Each elbow and wrist of a robot arm is held by flat metal fork arms whose screws should be hidden, yet easy to reach for service without tools. Design the cover for one fork arm. Heights are from the link's middle plane, x from the joint's axis. The arm lies between heights 27 and 30. It has a round end of 15 mm radius, a waist 22 mm wide, and a pad 28 mm wide that ends at x 40.8. The pad is 3 mm deeper and sits on a 56 mm round collar with a flat at height 24, which ends at x 41.5; beyond it the collar is fully round. Below the arm, the other link's housing turns past by 110 degrees each way; it reaches height 26.7 out to radius 17.7, and about 24 at radius 21. That link's 56 mm tube starts at radius 18.5 with its top at height 28, and at full swing its axis comes within 70 degrees of the arm's. A neighbouring cover leaves room up to height 33.1 and x 43. Only knocks and fingers load the part. 600 a year.

The cover should snap on and pull off by hand, so it must flex a little. I print it in PA12 and paint it. The shape follows the arm with a 0.2 mm gap and a 1.3 mm wall.

Two barbs at the waist hook 0.5 mm under the arm's edges. They slope both ways, steeply for pushing on and at 45 degrees for pulling off, so no tool is needed. They end at height 25.3, just above the housing that turns below, and 0.5 mm clear of the tube's flank at full swing.

The cover rests on the arm at both ends. Between x 6 and 32 it is hollow under a roof only 1.2 mm thick, which lets the sides spring apart. The top lies at 32.5, under the 33.1 limit, and its edge is rounded to 1.8 mm.

At the pad the cover widens to 35 mm and reaches down to height 22.2 beside the collar's flat, which hides the step and keeps the cover from turning.

The part in build123d (millimetres):

```python
"""Tongue."""

import math
from build123d import *

X, Y, Z = Vector(1, 0, 0), Vector(0, 1, 0), Vector(0, 0, 1)
TUBE_D = 56
FORK_Z = (27, 30)
FORK_R = 15
FORK_WAIST = 11
FORK_HALF = 14
FORK_PAD = (33, 40.8)
FORK_FLAT = 24
TONGUE_WALL, TONGUE_GAP, TONGUE_TOP, TONGUE_EDGE, TONGUE_EAR = 1.3, 0.2, 32.5, 1.8, (32, 17.5, 21.5)
TONGUE_BARB, BARB_X, BARB_LEAD, TONGUE_HOLLOW_X, TONGUE_ROOF = 0.7, (18.5, 22), 30, (6, 32), 1.2


def tan(degrees):
    return math.tan(math.radians(degrees))


def block(xs, ys, zs):
    return Solid.make_box(abs(xs[1] - xs[0]), abs(ys[1] - ys[0]), abs(zs[1] - zs[0]), Plane((min(xs), min(ys), min(zs))))


def rod(start, along, length, d, taper=0.0):
    """A cylinder, or a cone that widens by the taper's angle."""
    plane = Plane(start, z_dir=along)
    return Solid.make_cone(d / 2, d / 2 + length * tan(taper), length, plane) if taper else Solid.make_cylinder(d / 2, length, plane)


def outline(corners, radius=0.0):
    """A flat face through corners (x, y) or (x, y, radius of that corner)."""
    area = sum(a[0] * b[1] - a[1] * b[0] for a, b in zip(corners, [*corners[1:], corners[0]]))
    with BuildSketch() as face:
        Polygon(*[c[:2] for c in corners][:: 1 if area > 0 else -1], align=None)
        for corner in corners:
            if r := corner[2] if len(corner) > 2 else radius:
                fillet(face.vertices().sort_by_distance((*corner[:2], 0))[0], r)
    return face.sketch.face()


def oblong(xs, ys, radius=0.0):
    return outline([(xs[0], ys[0]), (xs[1], ys[0]), (xs[1], ys[1]), (xs[0], ys[1])], radius)


def prism(face, axis, span):
    """A face drawn in (y, z), (x, z) or (x, y), run along the axis from one end of the span to the other."""
    plane = Plane.YZ if axis == X else Plane.XZ if axis == Y else Plane.XY
    return Solid.extrude(Pos(axis * span[0]) * (plane * face.face()), axis * (span[1] - span[0]))


def fork_outline(grow=0.0):
    """A fork arm seen from above; its waist lets it swing past the tube."""
    r, waist, half, end = FORK_R + grow, FORK_WAIST + grow, FORK_HALF + grow, FORK_PAD[1] + grow
    with BuildSketch() as plan:
        Circle(r)
        add(outline([(0, -waist), (24, -waist, 8), (31, -half, 4), (end, -half, 1 + grow), (end, half, 1 + grow), (31, half, 4), (24, waist, 8), (0, waist)]))
        fillet([v for v in plan.vertices() if 5 < v.X < 15 and abs(abs(v.Y) - waist) < 0.01], 8 - grow)
    return plan.sketch.face()


plan = fork_outline(TONGUE_GAP + TONGUE_WALL)

start, half, low = TONGUE_EAR
ears = oblong((start, FORK_PAD[1] + TONGUE_GAP + TONGUE_WALL), (-half, half), 2.5)
wall, root = FORK_WAIST + TONGUE_GAP, FORK_Z[0] + TONGUE_GAP
tip = root - TONGUE_BARB - TONGUE_BARB / tan(BARB_LEAD)
barb = [(wall, root), (wall - TONGUE_BARB, root - TONGUE_BARB), (wall, tip), (wall + TONGUE_WALL, tip), (wall + TONGUE_WALL, root)]
with BuildSketch() as hollow:
    add(plan)
    offset(amount=-TONGUE_WALL)
    add(oblong(TONGUE_HOLLOW_X, (-half, half)), mode=Mode.INTERSECT)
    for side in (1, -1):  # keeps the wall whole where it carries the barbs; this hollow already ends at that wall
        add(oblong(BARB_X, (side * wall, side * (wall + TONGUE_WALL))), mode=Mode.SUBTRACT)
with BuildPart() as cover:
    with BuildSketch(Plane.XY.offset(FORK_Z[0])):
        add([plan, ears])
    extrude(amount=TONGUE_TOP - FORK_Z[0])
    fillet(cover.edges().group_by(Axis.Z)[-1], TONGUE_EDGE)
    add(prism(ears, Z, (low, FORK_Z[0])))
    add(prism(fork_outline(TONGUE_GAP), Z, (low, FORK_Z[1])), mode=Mode.SUBTRACT)
    add(prism(hollow.sketch, Z, (FORK_Z[0], TONGUE_TOP - TONGUE_ROOF)), mode=Mode.SUBTRACT)
    for side in (1, -1):
        add(prism(outline([(side * y, z) for y, z in barb]), X, BARB_X))
    add(rod((FORK_PAD[1], 0, 0), X, 5, TUBE_D + 0.5), mode=Mode.SUBTRACT)
    add(rod((0, 0, 0), X, FORK_PAD[1], TUBE_D + 0.5) & block((0, 50), (-half, half), (0, FORK_FLAT + 0.5)), mode=Mode.SUBTRACT)

result = cover.part
```
